This beam squeezes a transformer's upper yoke from the front and carries half of every lift. In mm, x is from the core's middle, y forward from its mid-plane, z from the floor.

- Back at y 145: glued spacers; pins welded at x 0 and ±520, z 1187, the outer two with 7.9 pilots.
- Bolts through it: M16 at x ±708, z 1195 and 1264; M12 at x 0, z 1187; M12 for insulators at x 0 and ±350, z 1250.
- Screws into it: M12 at x ±350, z 1187; M3 for data plates; pointing down, M12 coil screws at x ±145, ±375, ±665, y 172.
- M10 earth screws: x 0 and ±520, y 188.
- Lift: 10.4 kN up at x ±708, 6 kN inward at z 1368; pins 11.3 kN down, coil screws 2.2 kN up, each.
- Lifting bridges rest on z 1300. Live bars pass at z 1151 and y 220.
- 300 yearly.

The job needs a flat back toward the yoke, a ledge over the coils for their screws, and stiffness in a lift. A stock S235 channel, 140 × 60 × 10 mm, has all three, so it is sawn to 1,600 mm, drilled and tapped.

Its flanges point away from the yoke. The lower one takes the coil screws 27 mm from the back, and its tip stays 15 mm behind the live bars. Between the flanges there are 120 mm, which leaves the 30 mm washers of the M16 bolts at least 10 mm clear.

In a lift the moment at the middle is 10.4 × 0.708 − 11.3 × 0.52 + 2.2 × 1.185 + 6 × 0.138 = 4.9 kN·m. Less the three holes there, the section modulus is 77 cm³, so the bending stress is 64 MPa against a yield of 235 MPa.

Blind holes, 8 mm wide and 5 mm deep, locate the outer pins for welding. The middle pin's place has a through hole for the M12 bolt.

CAD program (build123d, mm):

```python
"""Upper front clamp. The solid's y runs to the rear from its back, and its z up from its middle, which lies 1,230 over the floor.
The lists of holes keep heights over the floor, and reaches forward from the core's mid-plane."""

from functools import cache
from math import cos, radians, sin, tan
from build123d import *

CLEAR = {3: 3.4, 4: 4.5, 5: 5.5, 6: 6.6, 8: 9, 10: 11, 12: 13.5, 16: 17.5}  # clearance holes
DRILL_POINT = 118
CROSS_M = 16
PRESSURE_M = 12
BONDING_M = 10
CENTRE_M, JACK_M = 12, 12
BAR_M = 12
PLATE_M = 3
PITCH = 520
LIMBS_X = (-PITCH, 0, PITCH)
LOWER_YOKE_Z, UPPER_YOKE_Z = 200, 1220
TIE_END = 33
TIE_PINS_Z = (LOWER_YOKE_Z + TIE_END, UPPER_YOKE_Z - TIE_END)
PILOT_HOLE = (8, 5)
CLAMP_L, CLAMP_H, CLAMP_W, CLAMP_T = 1600, 140, 60, 10  # the stock channel has no fillets at its flanges' roots
WEB_IN = 145
UPPER_Z = 1230
CROSS_X = 708
UPPER_BOLTS_Z = (1195, 1264)
CENTRE_SLEEVE = (16, 13)
LOWER_JACK_X = PITCH / 2
PLATE_MARGIN = 5
SMALL_PLATE, SMALL_PLATES_AT = (69, 72), ((-544, 1224), (-420, 1224))
RATING_PLATE, RATING_PLATE_AT = (139, 62), (551, 1234)
BONDING_Y = 188
BLOCK_AT = 40
SCREW_R = 225
SCREW_DX, SCREW_Y = SCREW_R * sin(radians(BLOCK_AT)), SCREW_R * cos(radians(BLOCK_AT))
BAR_X = 350
BARS_X = (-BAR_X, 0, BAR_X)
INSULATOR_Z = 1250
INSERT_M = BAR_M
UNDER = (Align.CENTER, Align.CENTER, Align.MAX)
UP = (0, 0, 1)
DOWN = (0, 0, -1)
RIGHT = (1, 0, 0)
REAR = (0, 1, 0)
SIDES = (-1, 1)


def facing(point, way):
    """A place whose z points along way."""
    return Location(Plane(point, x_dir=REAR if way[0] else RIGHT, z_dir=way))


def drill(points, way, d, depth):
    """Holes in the piece being built, from points on a face that looks along way."""
    with Locations(*[facing(p, way) for p in points]):
        Cylinder(d / 2, depth, align=UNDER, mode=Mode.SUBTRACT)


def point_length(d):
    return d / 2 / tan(radians(DRILL_POINT / 2))


def drill_blind(points, way, d, depth):
    """Holes that end in the drill's point, under their depth."""
    drill(points, way, d, depth)
    with Locations(*[facing(p, way) * Pos(0, 0, -depth) for p in points]):
        Cone(0, d / 2, point_length(d), align=UNDER, mode=Mode.SUBTRACT)


SCREWS_X = [x + s * SCREW_DX for x in LIMBS_X for s in SIDES]
PLATE_SCREWS = [(x + i * (w / 2 - PLATE_MARGIN), z + j * (h / 2 - PLATE_MARGIN))
                for (w, h), (x, z) in [*[(SMALL_PLATE, at) for at in SMALL_PLATES_AT], (RATING_PLATE, RATING_PLATE_AT)]
                for i in SIDES for j in SIDES]
LOWER_JACKS, UPPER_JACKS = ([(s * x, z) for s in SIDES] for x, z in ((LOWER_JACK_X, LOWER_YOKE_Z), (BAR_X, TIE_PINS_Z[1])))


def clamp(side, middle, pins_z, jacks, web, bottom, top):
    """A channel with its back on y = 0 and its flanges toward side. Holes are (x, z, d) in the web and (x, reach, d) in the flanges."""
    with BuildPart() as channel:
        with BuildSketch(Plane.YZ):
            with Locations((side * CLAMP_W / 2, 0)):
                Rectangle(CLAMP_W, CLAMP_H)
            with Locations((side * (CLAMP_W / 2 + CLAMP_T), 0)):
                Rectangle(CLAMP_W, CLAMP_H - 2 * CLAMP_T, mode=Mode.SUBTRACT)
        extrude(amount=CLAMP_L / 2, both=True)
        centre = (0, pins_z, CLEAR[CENTRE_M if side < 0 else CENTRE_SLEEVE[0]])
        for x, z, d in (*web, centre, *[(*at, JACK_M) for at in jacks]):
            drill([(x, 0, z - middle)], (0, -side, 0), d, CLAMP_T)
        drill_blind([(x, 0, pins_z - middle) for x in LIMBS_X[::2]], (0, -side, 0), *PILOT_HOLE)
        for holes, way in ((bottom, DOWN), (top, UP)):
            for x, reach, d in holes:
                drill([(x, side * (reach - WEB_IN), way[2] * CLAMP_H / 2)], way, d, CLAMP_T)
    return channel.part


def cross_holes(heights, d=CLEAR[CROSS_M]):
    return [(s * CROSS_X, z, d) for s in SIDES for z in heights]


def insulator_holes(places):
    return [(x, INSULATOR_Z, CLEAR[INSERT_M]) for x in places]


PRESSURE_HOLES = [(x, SCREW_Y, PRESSURE_M) for x in SCREWS_X]


@cache
def make_upper_front_clamp():
    web = cross_holes(UPPER_BOLTS_Z) + insulator_holes(BARS_X) + [(x, z, PLATE_M) for x, z in PLATE_SCREWS]
    return clamp(-1, UPPER_Z, TIE_PINS_Z[1], UPPER_JACKS, web, PRESSURE_HOLES + [(x, BONDING_Y, BONDING_M) for x in LIMBS_X], [])


result = make_upper_front_clamp()
```
